- Drives one rubber track of a slope mower.
- Shaft: 25 mm, with a key 8 wide and 32 long that stands 3 mm proud. A 30 mm shoulder and a circlip are 34 mm apart.
- Shaft output: 64 N m at 100 rpm, 96 N m at peak, both ways.
- Needed at the track: 600 N at rated torque, and at least 3.5 km/h.
- Track: 60 mm pitch, with its pitch line 14 mm outside the band that rests on the sprocket. Its pockets are 33 mm long at the mouth, 22 wide and 18 deep, with 22 degree flanks.
- Guide horns stand 46 mm apart, centred across the track, between the pockets.
- Grit, mud and stones get in.
- Yearly need: 1,000.

Pull and speed leave ten or eleven teeth, and I take the faster. Eleven give a pitch radius of 105 mm, so 64 N m pulls 610 N and 100 rpm gives 4 km/h. Twelve would pull only 558 N.

Sand-cast ductile iron gives teeth, rim and hub in one piece from a cheap pattern, and it stands knocks from stones. The mould parts at the mid-plane, with 2 degrees of draft both ways. The teeth stay as cast: 22 mm at the root in a 33 mm pocket, they tolerate casting error and a stretched track. They are 17 mm high, 1 mm short of the pocket's floor, and 18 mm wide in its 22.

The hub is cast solid, then faced to 34 mm, bored and broached. At peak torque the key presses 7,680 N on 24 × 3 mm, or 107 MPa. Four 24 mm spokes in a 10 mm web join the 50 mm hub to the rim, and the openings between them save iron.

CAD program (CadQuery, mm):

```python
"""Sprocket."""

import math
import cadquery as cq

TRACK_PITCH = 60
CARCASS = 16
PATH_H = 6
SPROCKET_TEETH = 11
SPROCKET_R = round(SPROCKET_TEETH * TRACK_PITCH / 2 / math.pi)  # pitch radius
SPROCKET_ROOT = SPROCKET_R - CARCASS / 2 - PATH_H
TOOTH_H, TOOTH_ROOT_W, TOOTH_FLANK = 17, 22, 12
SPROCKET_RIM_W, SPROCKET_RIM_R, SPROCKET_WEB, SPOKE_W, SPOKES = 18, 77, 10, 24, 4
SPROCKET_HUB_D, SPROCKET_HUB_L = 50, 34
SHAFT_D = 25
KEYS = {25: (8, 7, 4, 3.3), 17: (5, 5, 3, 2.3)}  # DIN 6885: width, height, depth in shaft and hub
CAST_DRAFT, CAST_FILLET = 2, 4


def turned(*corners):
    """A solid of revolution about z through corners (radius, z), or (radius, z, fillet) where one is rounded."""
    points = [corner[:2] for corner in corners]
    profile = cq.Sketch().polygon(points + points[:1])
    for x, y, radius in (corner for corner in corners if len(corner) > 2):
        profile = profile.vertices(cq.selectors.NearestToPointSelector((x, y, 0))).fillet(radius).reset()
    return cq.Workplane("XZ").placeSketch(profile).revolve(360, (0, 0, 0), (0, 1, 0))


def disc_profile(hub_d, hub_l, web, rim_r, rim_w, *rim_edge):
    """The upper face of a cast wheel, from the rim's inner edge to the hub's outer one."""
    draft = math.tan(math.radians(CAST_DRAFT))
    return [(rim_r, rim_w / 2, *rim_edge), (rim_r - draft * (rim_w - web) / 2, web / 2, CAST_FILLET / 2 if rim_w - web < 10 else CAST_FILLET),
            (hub_d / 2 + draft * (hub_l - web) / 2, web / 2, CAST_FILLET), (hub_d / 2, hub_l / 2)]


def sprocket_casting(hub_l):
    """Teeth, rim and spokes, drafted both ways from z = 0, on a solid hub."""
    tip, spoke = SPROCKET_ROOT + TOOTH_H, SPOKE_W / 2
    foot, crest = (TOOTH_ROOT_W / 2 - rise * math.tan(math.radians(TOOTH_FLANK)) for rise in (-2, TOOTH_H))
    tooth = cq.Wire.makePolygon(
        [
            cq.Vector(SPROCKET_ROOT - 2, -foot, 0),
            cq.Vector(tip, -crest, 0),
            cq.Vector(tip, crest, 0),
            cq.Vector(SPROCKET_ROOT - 2, foot, 0),
        ],
        close=True,
    )
    tooth = tooth.fillet2D(3, [v for v in tooth.Vertices() if v.X > SPROCKET_ROOT])
    gear = (
        cq.Sketch()
        .circle(SPROCKET_ROOT)
        .parray(0, 0, 360, SPROCKET_TEETH)
        .face(tooth)
        .reset()
        .clean()
    )
    recess = disc_profile(SPROCKET_HUB_D, hub_l, SPROCKET_WEB, SPROCKET_RIM_R, SPROCKET_RIM_W, 1.5)
    half = (
        cq.Workplane("XY")
        .placeSketch(gear)
        .extrude(SPROCKET_RIM_W / 2, taper=CAST_DRAFT)
        .union(cq.Workplane("XY").circle(SPROCKET_RIM_R - 1).extrude(hub_l / 2))
        .cut(turned((tip, hub_l / 2), (tip, SPROCKET_RIM_W / 2), *recess))
    )
    window = (
        cq.Sketch()
        .circle(SPROCKET_RIM_R - 5)
        .circle(SPROCKET_HUB_D / 2 + 8, mode="s")
        .push([(spoke + tip / 2, spoke + tip / 2)])
        .rect(tip, tip, mode="i")
        .reset()
        .vertices()
        .fillet(7)
        .reset()
    )
    opening = cq.Workplane("XY").placeSketch(window).extrude(SPROCKET_WEB, taper=-CAST_DRAFT)
    for i in range(SPOKES):
        half = half.cut(opening.rotate((0, 0, 0), (0, 0, 1), i * 360 / SPOKES))
    return half.union(half.mirror("XY"))


def keyway(bore, length):
    """The broached slot of a hub, toward +x."""
    width, _, _, depth = KEYS[bore]
    return cq.Workplane("XY").box(bore / 2 + depth, width, 2 * length, centered=(False, True, True))


bore, end = SHAFT_D / 2, SPROCKET_HUB_L / 2
result = (
    sprocket_casting(SPROCKET_HUB_L)
    .cut(turned((0, -end), (bore + 0.5, -end), (bore, 0.5 - end), (bore, end - 0.5), (bore + 0.5, end), (0, end)))
    .cut(keyway(SHAFT_D, SPROCKET_HUB_L))
)
```
